Where an office chair's armrest post meets the steel plate under the seat there is a raw weld and a plate edge. Cover them, so that knees and clothes meet something smooth. Datum: the post's axis at the plate's top face.

The post is 20 mm across the chair and 40 mm along it, and leans 3° outboard. The plate is 10 mm thick. Near the post it is 52 mm wide and ends 14 mm outboard of the axis; from 45 mm inboard it spreads much wider. An M6 thread in the plate, 28 mm inboard, is yours to use from below. The cover goes on from below, after the post is welded.

The armrest's sleeve, 27 mm across the chair at its mouth, leans with the post. It slides down until its mouth is 25 mm above the datum, measured along the post's axis, and must not touch the cover. There is no load but knocks. 40,000 a year, black.

Since it goes on from below, the cover is a bowl with one open side, held by a single screw. PA6-GF30 stands up to knees and shoes; it is injection moulded, with 2.5 mm walls.

The bowl is 80 × 61 mm at its widest and closes 22 mm below the datum, 12 mm under the plate. A 15 mm radius rounds its lower edge.

Around the post the wall rises as a collar to 11 mm above the datum, enough to hide the plate's edge and the weld. That leaves 13 mm to the sleeve at its lowest, as the lean dips the outboard edge of its mouth by 0.7 mm. Inboard, where the plate runs through and widens, the wall is cut down to the plate's underside. The mould's parting steps down along the same line.

A hollow boss reaches up to the plate at the M6 thread. The screw's head sits in a well in it, on 4.5 mm of plastic, out of the way of clothes.

CAD program (FreeCAD, mm):

```python
"""Elbow cover. A bowl under the foot, with a collar round the post."""

import math

import FreeCAD as App
import Part
from FreeCAD import Vector

FOOT_T = 10
ELBOW_SCREW_X, ELBOW_LOW, ELBOW_TOP = -28, -22, 11
ELBOW_STEP = [(-99, -FOOT_T), (-24, -FOOT_T), (-14, ELBOW_TOP), (-99, ELBOW_TOP)]  # cut away inboard of the collar
BOSS_FLOOR, WELL_R, HOLE_R = 4.5, 6, 3.3  # for an M6 screw


def boss(x, y, top, rear):
    """A hollow boss from a rear face up to top, and the well and hole in it through which its screw is driven."""
    length, floor = top - rear, top - BOSS_FLOOR
    outside = Part.makeCone(WELL_R + 3.3 + length / 55, WELL_R + 3.3, length, Vector(x, y, rear))
    well = Part.makeCone(WELL_R + length / 55, WELL_R, length, Vector(x, y, floor - length))
    hole = Part.makeCylinder(HOLE_R, BOSS_FLOOR, Vector(x, y, floor))
    return outside, well.fuse(hole)


def rounded_rectangle(length, width, radius, z):
    """The outline of the bowl at height z."""
    dx, dy = length / 2 - radius, width / 2 - radius
    corners = [(dx, dy, 0), (-dx, dy, 90), (-dx, -dy, 180), (dx, -dy, 270)]
    arcs = [
        Part.makeCircle(radius, Vector(-21 + x, y, z), Vector(0, 0, 1), angle, angle + 90) for x, y, angle in corners
    ]
    edges = []
    for arc, following in zip(arcs, arcs[1:] + arcs[:1]):
        start = arc.valueAt(arc.LastParameter)
        end = following.valueAt(following.FirstParameter)
        edges += [arc, Part.makeLine(start, end)]
    return Part.Wire(edges)


def bowl(inset):
    """The solid bowl, drawn in by inset at its sides and floor."""
    floor = ELBOW_LOW + inset
    draft = (ELBOW_TOP - floor) * math.tan(math.radians(1.5))
    low = inset + draft
    rim = rounded_rectangle(80 - 2 * inset, 61 - 2 * inset, 17 - inset, ELBOW_TOP)
    base = rounded_rectangle(80 - 2 * low, 61 - 2 * low, 17 - low, floor)
    body = Part.makeLoft([base, rim], True, True)
    floor_edges = [e for e in body.Edges if e.BoundBox.ZMax < floor + 0.1]
    return body.makeFillet(15 - inset, floor_edges)


wall = 2.5
outside, inside = boss(ELBOW_SCREW_X, 0, -FOOT_T, ELBOW_LOW)
step_points = [Vector(x, -40, z) for x, z in ELBOW_STEP]
step = Part.Face(Part.makePolygon(step_points + step_points[:1])).extrude(Vector(0, 80, 0))
elbow = bowl(0).cut(bowl(wall)).cut(step).fuse(outside).cut(inside).removeSplitter()

result = elbow
Part.show(result)
```
